A suction hose links the sanding head of a robot to its dust collector. At each end it needs a spigot on a sheet-metal wall.

- Quantity: 240 a year, two per robot.
- Wall: flat, with a 33 mm hole and three M4 threads on a 53 mm circle round it. At the tighter end, only 67 mm across is flat.
- Hose end: a rubber cuff 50 mm long, of 37.6 mm bore and 48 mm outside, which wants 36 mm of engagement under a worm-drive clip.
- M4 button heads stand 2.2 mm high and must stay clear of the cuff.
- Air carries abrasive putty dust at up to 16 kPa below ambient.
- Hose and cuffs are antistatic, and are earthed through the spigot at each end.
- A snagged hose may pull sideways with 100 N.

The shape is round throughout apart from three holes, so it is turned from 6061-T6 bar and the holes are drilled in a jig. It stays bare, since anodising would insulate the hose from its earth.

The barrel is 38 mm outside, 0.4 mm over the cuff's bore, so the rubber grips before the clip is tightened. The 33 mm bore continues the hole in the wall without a step for dust to settle on. That leaves a 2.5 mm wall. A 100 N pull at the cuff's outer end bends its root with 100 × 54 / 2,320 = 2.3 MPa.

Total length is 44 mm. With 36 mm of engagement the cuff ends 8 mm above the wall. The flange is 4 mm thick and the screw heads reach 6.2 mm, so 1.8 mm stay free. The flange's 64 mm diameter covers the heads and stays on the flat. A 1 mm chamfer leads the cuff on.

The model, in build123d:

```python
"""Hose stub."""

import math
from functools import cache
from build123d import *

CLEAR = {3: 3.4, 4: 4.5, 5: 5.5, 6: 6.6, 8: 9, 10: 11}


def circle_of(d, count, start=0):
    turns = [math.radians(start + 360 * k / count) for k in range(count)]
    return [(d / 2 * math.cos(a), d / 2 * math.sin(a)) for a in turns]


STUB_D = 38
STUB_BORE = 33
STUB_FLANGE = 64
STUB_L = 44
STUB_SCREWS = circle_of(53, 3, 30)
ADD, CUT, HOME, CENTRE = Mode.ADD, Mode.SUBTRACT, Location(), ((0, 0),)
X = Vector(1, 0, 0)
Y = Vector(0, 1, 0)


def at(origin, z, x):
    return Plane(origin, x_dir=x, z_dir=z).location


def near(y):
    """An upright plane at this y, seen from -Y: x to the right, y up, z toward the viewer."""
    return at((0, y, 0), -Y, X)


def outline(points):
    """A sketch through corners (x, y), or (x, y, radius) where they are rounded."""
    with BuildSketch() as shape:
        Polygon(*[p[:2] for p in points], align=None)
        for x, y, radius in (p for p in points if len(p) > 2 and p[2]):
            fillet(shape.vertices().sort_by_distance((x, y, 0))[0], radius)
    return shape.sketch


def disc(d, z0, z1, points=CENTRE, on=HOME, mode=ADD):
    with Locations(*[on * Pos(x, y, (z0 + z1) / 2) for x, y in points]):
        Cylinder(d / 2, abs(z1 - z0), mode=mode)


def bore(d, z0, z1, points=CENTRE, on=HOME):
    disc(d, z0, z1, points, on, CUT)


def chamfered(profile):
    """A half section (diameter, z) with each (diameter, z, chamfer) broken, as (radius, z)."""
    corners, points = [Vector(p[0] / 2, p[1]) for p in profile], []
    for k, (p, corner) in enumerate(zip(profile, corners)):
        sides = (corners[k - 1], corners[(k + 1) % len(corners)])
        points += [corner + (side - corner).normalized() * p[2] for side in sides] if len(p) > 2 else [corner]
    return [(p.X, p.Y) for p in points]


def revolved(points, mode=ADD, on=HOME, angle=360):
    """Corners (radius, z), or (radius, z, fillet), turned about z."""
    revolve(on * near(0) * outline(points), Axis(on.position, Plane(on).z_dir), angle, mode=mode)


def turned(profile, mode=ADD, on=HOME):
    revolved(chamfered(profile), mode, on)


def stub_profile():
    return [(STUB_BORE, 0), (STUB_FLANGE, 0), (STUB_FLANGE, 4), (STUB_D, 4), (STUB_D, STUB_L, 1), (STUB_BORE, STUB_L)]


@cache
def make_hose_stub():
    with BuildPart() as stub:
        turned(stub_profile())
        bore(CLEAR[4], 0, 4, STUB_SCREWS)
    return stub.part


result = make_hose_stub()
```
